A robot's battery is changed from below, lowered on a flat hatch. This part keeps the pack in its place on the hatch.
1. Pack: 220 x 190 x 145 mm, 9 kg. It rests on an 8 mm foam mat.
2. Foam pads, 180 x 24 mm, cushion each of its four sides. They need a gap of 7 mm, and sit with their middle 22 mm above the hatch.
3. Pack and holder pass together through an opening of 244 x 214 mm.
4. Four M5 screws come up through the hatch on a 170 x 120 mm rectangle; their threads must be in this part.
5. The robot brakes at 2 m/s2 and bumps over sills. A shelf in the robot, 7 mm above the pack, presses on it through two more foam pads and keeps it down.
6. Dry inside. 120 a year.

Braking pushes the pack with only 9 x 2 = 18 N. A sill hits harder: at 3 g, which I assume, 9 x 29.4 = 265 N press on one lip, 21 mm above the middle of the floor's sheet. A short lip is 186 mm long, so its bend sees 265 x 21 / (186 x 2 x 2 / 6) = 45 MPa, and 5052-H32 yields at about 190. Thin sheet is enough; what matters is backing for the pads. I bend a shallow tray from 2 mm 5052. The pack, two 7 mm gaps and two walls make it 238 x 208 mm outside, which passes the opening with 3 mm to spare all round.

The four lips are 36 mm high. The pads end at 34 mm, so they are backed over their full height, and the pack stays open above for hands and plugs. Over a sill the shelf lets it rise by less than 7 mm, and its foot stands 36 - 2 - 8 = 26 mm deep in the tray, so it cannot hop out. The corners are notched, so the lips fold up without touching and need no weld.

A 140 x 150 mm window in the floor saves about 0.11 kg, and the pack still bears on the frame round it. Two millimetres is too thin for a good M5 thread. The holes are therefore 6.4 mm, for pressed-in nuts.

The part in build123d (millimetres):

```python
"""Battery tray."""

from functools import cache
from build123d import *

SHEET, SHEET_R = 2, 3
CLINCH = {3: (4.2, 6.3, 1.5), 4: (5.4, 7.9, 2), 5: (6.4, 8.7, 2), 6: (8.7, 11, 4)}  # shank, body, height
BATTERY = (220, 190, 145)
PAD_GAP = 7
TRAY_L, TRAY_W = (size + 2 * (PAD_GAP + SHEET) for size in BATTERY[:2])
TRAY_LIP, TRAY_SCREWS, TRAY_WINDOW = 36, (170, 120), (140, 150)


def grid(size, at=(0, 0)):
    """The four corners of a rectangle."""
    return [(at[0] + i * size[0] / 2, at[1] + j * size[1] / 2) for i in (-1, 1) for j in (-1, 1)]


def mirrored(half):
    """An outline from its half at +x."""
    return half + [(-x, *rest) for x, *rest in reversed(half) if x]


def outline(points, plane=Plane.XY):
    """A sketch through points (x, y) or, with a rounded corner, (x, y, radius)."""
    with BuildSketch(plane) as sketch:
        Polygon(*[p[:2] for p in points], align=None)
        for x, y, radius in [p for p in points if len(p) == 3]:
            fillet(sketch.vertices().sort_by_distance((x, y, 0))[0], radius)
    return sketch.sketch


def prism(points, z0, z1, plane=Plane.XY, mode=Mode.ADD):
    extrude(outline(points, plane.offset(z0)), z1 - z0, dir=plane.z_dir, mode=mode)


def slab(size, z0, z1, radius=0, at=((0, 0),), plane=Plane.XY, mode=Mode.ADD):
    with BuildSketch(plane.offset(z0)) as sketch:
        with Locations(*at):
            RectangleRounded(*size[:2], radius) if radius else Rectangle(*size[:2])
    extrude(sketch.sketch, z1 - z0, dir=plane.z_dir, mode=mode)


def rod(d, z0, z1, at=((0, 0),), plane=Plane.XY, mode=Mode.ADD):
    with BuildSketch(plane.offset(z0)) as sketch:
        with Locations(*at):
            Circle(d / 2)
    extrude(sketch.sketch, z1 - z0, dir=plane.z_dir, mode=mode)


def holes(d, z0, z1, at=((0, 0),), plane=Plane.XY):
    rod(d, z0, z1, at, plane, Mode.SUBTRACT)


def fold(plane, a, b, angle, t=SHEET, r=SHEET_R):
    """Bends the sheet on a plane along its edge a to b, up or down. Gives the flange's plane: x along the edge from its middle, y away from the bend."""
    a, b, up = plane.from_local_coords(a), plane.from_local_coords(b), plane.z_dir
    along, middle = (b - a).normalized(), (a + b) / 2
    centre, way = middle + up * (t + r if angle > 0 else -r), Axis((0, 0, 0), along)
    with BuildSketch(Plane(middle + up * t / 2, along, up.cross(along))) as edge:
        Rectangle((b - a).length, t)
    revolve(edge.sketch, Axis(centre, along if angle > 0 else -along), abs(angle))
    return Plane(centre + (middle - centre).rotate(way, angle), along, up.rotate(way, angle))


def flange(plane, width, length, t=SHEET, radius=0):
    """A plain flange on the plane that fold gives, with its free corners rounded."""
    corner = (radius,) if radius else ()
    prism(mirrored([(width / 2, 0), (width / 2, length, *corner)]), 0, t, plane)


def both_edges(length, width):
    """The two long edges of a centred rectangle, as fold takes them."""
    return [((-s * length / 2, s * width / 2), (s * length / 2, s * width / 2)) for s in (1, -1)]


@cache
def make_battery_tray():
    back = SHEET + SHEET_R
    length, width = TRAY_L - 2 * back, TRAY_W - 2 * back
    with BuildPart() as part:
        slab((length, width), 0, SHEET)
        slab((12, 12), 0, SHEET, at=grid((length, width)), mode=Mode.SUBTRACT)
        slab(TRAY_WINDOW, 0, SHEET, 12, mode=Mode.SUBTRACT)
        for turn, side, across in ((0, length - 12, width), (90, width - 12, length)):
            for edge in both_edges(side, across):
                flange(fold(Plane.XY.rotated((0, 0, turn)), *edge, 90), side, TRAY_LIP - back, radius=4)
        holes(CLINCH[5][0], 0, SHEET, grid(TRAY_SCREWS))
    return part.part


result = make_battery_tray()
```
